- Supports a camera inside a tubular housing on a robot's pan-tilt head, so that its lens lines up with the housing's window.
- Datum: optical axis, with y negative toward the lens.
- Camera: flat base 30 mm below the axis, 50 mm wide, with M3 threads 10 mm deep at y −55 and −15. Mass 0.28 kg.
- Housing: inner floor 44 mm below the axis, wall 3 mm thick, with holes under the camera's threads.
- Two ribs run along that floor and leave 23 mm between them.
- The camera slides in from the front. The head tilts from straight up to straight down.
- 240 a year.

The job is to fill the 14 mm between floor and camera and fit between the ribs. The sled is a 21 × 50 mm block, which leaves 1 mm each side of it.

Long M3 screws come up from outside, through the housing and the sled, into the camera. An M3 × 25 passes 3 mm of wall and 14 mm of sled and enters the camera by 8 mm, inside its 10 mm threads. The sled is only squeezed, so it needs no threads of its own, just two 3.4 mm holes, 40 mm apart.

Even with 1 kN in each screw, about 700 mm² of PA12 carries under 3 MPa. A plastic part is enough, and powder printing makes 240 a year without a tool.

The middle is open, 13 × 26 mm, which leaves 4 mm side walls and solid material round both screws. It saves about a third of the powder in the block.

The model, in CadQuery:

```python
"""Camera sled. z = 0 is the housing's inner floor, 44 mm below the optical axis."""

import cadquery as cq

CLEARANCE = {3: 3.4, 4: 4.5, 5: 5.5, 6: 6.6, 8: 9}  # ISO 273 medium
POD_H = 94
POD_WALL = 3
SLED_SCREW_Y = [-55, -15]
CAMERA_H = 60


def block(length, width, height, at=(0, 0), corner=3):
    return (
        cq.Workplane("XY")
        .center(*at)
        .rect(length, width)
        .extrude(height)
        .edges("|Z")
        .fillet(corner)
    )


height = POD_H / 2 - POD_WALL - CAMERA_H / 2
middle = (0, sum(SLED_SCREW_Y) / 2)

screw_holes = (
    cq.Workplane("XY")
    .pushPoints([(0, y) for y in SLED_SCREW_Y])
    .circle(CLEARANCE[3] / 2)
    .extrude(height)
)

sled = (
    block(21, 50, height, middle)
    .cut(block(13, 26, height, middle))
    .cut(screw_holes)
)

result = sled
```
